In an outer-rotor motor, 42 magnets of alternating polarity stand in a circle facing inward. This part backs them: it closes their magnetic circuit and carries them round at 1,500 rpm.

The magnets are 15 mm long, from 11 to 26 mm behind the output face, 2 mm thick and 6.2 mm wide on the inside; expect about 0.9 T across that face. Their outer faces lie on a 104.74 mm circle, and they are bonded. An aluminium hub holds the part at the rear, on a 104.88 mm spigot from 26.4 to 29.3 mm, against a flange 108 mm across.

The case around it has a 109 mm bore and its front floor is at 7.5 mm. Dry air, but the joint may stand unused for months between hires.

Flux from half of each magnet turns sideways through the wall: 3.1 mm × 0.9 T / 1.6 mm = 1.7 T, which mild steel carries without heavy saturation. A 1.6 mm wall also puts the outside at 108 mm, level with the hub's flange and 0.5 mm clear of the case.

A plain ring does the whole job. It is turned from S235 tube, with bore and outside in one chucking so that the magnets run true, then parted off, faced and zinc plated against rust.

The 104.8 mm bore leaves a thin glue film behind the magnets and is 0.08 mm tight on the hub's spigot. The ring goes on warm. Even if the hub didn't give at all, that stretch would mean 0.08 / 104.8 × 206,000 = 157 MPa, below yield. Behind the lead-in chamfer the grip is only 2.6 mm long, so it is bonded too. At the front the ring reaches 0.5 mm beyond the magnets.

The model, in OpenSCAD:

```openscad
// Rotor yoke.

$fn = 360;

LEAD = 0.3;  // lead-in chamfer of seats and spigots
STATOR_D = 100;
AIR_GAP = 0.4;
MAGNET_T = 2;
YOKE_D = 108;
Z_YOKE = 10.5;
MAGNET_BORE = STATOR_D + 2 * AIR_GAP;
YOKE_BORE = MAGNET_BORE + 2 * MAGNET_T;
Z_SPOKE = 29.3;

// A ring from z0 to z1 with all four rims chamfered.
module sleeve(bore, d, z0, z1, edge = LEAD) {
    ri = bore / 2;
    ro = d / 2;
    rotate_extrude()
        polygon([
            [ri + edge, z0], [ro - edge, z0],
            [ro, z0 + edge], [ro, z1 - edge],
            [ro - edge, z1], [ri + edge, z1],
            [ri, z1 - edge], [ri, z0 + edge]
        ]);
}

sleeve(YOKE_BORE, YOKE_D, Z_YOKE, Z_SPOKE);
```
